This part carries the outer rings of the two bearings on which a surveying instrument turns, where 1 µm of slack costs 6 arcseconds. Heights are from the top face of the aluminium turntable it is fixed to, which has a 42 mm bore and, 24.6 mm from the axis, four holes for M2.5 screws from below: the bearings, an angular contact pair of class P4 in stainless steel, are 37 mm across and 7 mm wide, from -16.5 to -9.5 and from 15.5 to 22.5 mm, and their inner rings are clamped on a spacer 25 mm long and 28.4 mm across. Above 8 mm it turns inside a fixed bell bored 43 mm, and below that read heads stand 28 mm from the axis. It must hold its fit from -20 to +50 °C under a tilting moment of 3.5 N m; 4,000 a year.

Stainless bearing steel and aluminium part company by 0.017 mm on 37 mm between +20 and -20 °C, so the seats must be in steel. I use 420 stainless, which expands like the rings and grinds well. It is turned, then both seats, the end faces of the rib between them, the pilot and the flange's underside are ground at one setting, which makes them true to each other. The seats are drawn at 37 mm, but a class P4 ring may be 6 µm smaller, and that slack would cost 36 arcseconds; so each seat must be ground to its own measured ring, 0 to 2 µm tight.

Between the seats a rib bored 34 mm is 25 mm long, and the spacer is ground to the same length within 2 µm, so the bearings keep their own preload. The moment puts 3.5 / 0.032 = 110 N on each bearing, little for a 2.5 mm wall.

The pilot is 41.97 mm; its 0.03 mm of clearance outlasts the turntable's shrinkage in the cold. A 55 mm flange, 5.5 mm thick, rests on the top face, clears the read heads by 0.5 mm and has four M2.5 threads. Above it the outside is 42 mm, 0.5 mm clear of the bell.

The model, in FreeCAD:

```python
"""Axis sleeve, upright as in the instrument; the turntable's top face is at z = 69.5 (FLOOR_Z)."""

import math
import FreeCAD as App
import Part
from FreeCAD import Vector

LEAD_IN = 0.4
AXIS_BEARING_D, AXIS_BEARING_W = 37, 7  # two 71805 of class P4
LOWER_BEARING_Z, AZIMUTH_HUB_Z = 53, 77
AXIS_SLEEVE_D, AXIS_SLEEVE_RIB, AXIS_SLEEVE_FLANGE, AXIS_SLEEVE_T, AXIS_SLEEVE_SCREW_R = 42, 34, 55, 5.5, 24.6  # steel, as the pair in it, which is clamped back to back
HUB_L = 20.5
HUB_FLOOR = 5.5
FLOOR_Z = 69.5


def polar(radius, *angles):
    return [(radius * math.cos(math.radians(a)), radius * math.sin(math.radians(a))) for a in angles]


def half_section(*corners):
    """Half the section of a round piece, from corners (diameter, z) or (diameter, z, chamfer)."""
    points = []
    for before, (d, z, *edge), after in zip(corners[-1:] + corners[:-1], corners, corners[1:] + corners[:1]):
        here = Vector(d / 2, 0, z)
        if edge:
            for n in (before, after):
                points.append(here + (Vector(n[0] / 2, 0, n[1]) - here).normalize() * edge[0])
        else:
            points.append(here)
    return Part.Face(Part.makePolygon(points + points[:1]))


def bore(shape, z, points, d, depth):
    """Flat-bottomed holes down from height z."""
    return shape.cut([Part.makeCylinder(d / 2, depth, Vector(x, y, z - depth)) for x, y in points])


QUARTERS = (45, 135, 225, 315)
AXIS_SLEEVE_POINTS = polar(AXIS_SLEEVE_SCREW_R, *QUARTERS)
SPINDLE_CAP_Z = AZIMUTH_HUB_Z + HUB_L - HUB_FLOOR
BEARING_SPAN = (LOWER_BEARING_Z + AXIS_BEARING_W, SPINDLE_CAP_Z - AXIS_BEARING_W)
AXIS_SLEEVE_Z, AXIS_SLEEVE_PILOT = (LOWER_BEARING_Z + 0.5, SPINDLE_CAP_Z - 0.5), AXIS_SLEEVE_D - 0.03


def axis_sleeve_form(stock):
    """Both bearing seats, the rib's end faces, the pilot and the flange's underside carry the stock; they are ground at one setting."""
    (low, high), seat, pilot, under, top = AXIS_SLEEVE_Z, AXIS_BEARING_D - 2 * stock, AXIS_SLEEVE_PILOT + 2 * stock, FLOOR_Z - stock, FLOOR_Z + AXIS_SLEEVE_T
    rib = (BEARING_SPAN[0] - stock, BEARING_SPAN[1] + stock)
    section = half_section((seat, low, LEAD_IN), (pilot, low, 0.6), (pilot, under), (AXIS_SLEEVE_FLANGE, under, 0.3), (AXIS_SLEEVE_FLANGE, top, 0.3), (AXIS_SLEEVE_D, top), (AXIS_SLEEVE_D, high, 0.5),
                           (seat, high, LEAD_IN), (seat, rib[1]), (AXIS_SLEEVE_RIB, rib[1]), (AXIS_SLEEVE_RIB, rib[0]), (seat, rib[0]))
    return section.revolve(Vector(0, 0, 0), Vector(0, 0, 1), 360)


sleeve = axis_sleeve_form(0)
sleeve = bore(sleeve, FLOOR_Z + AXIS_SLEEVE_T, AXIS_SLEEVE_POINTS, 2.5, AXIS_SLEEVE_T)

result = sleeve
Part.show(result)
```
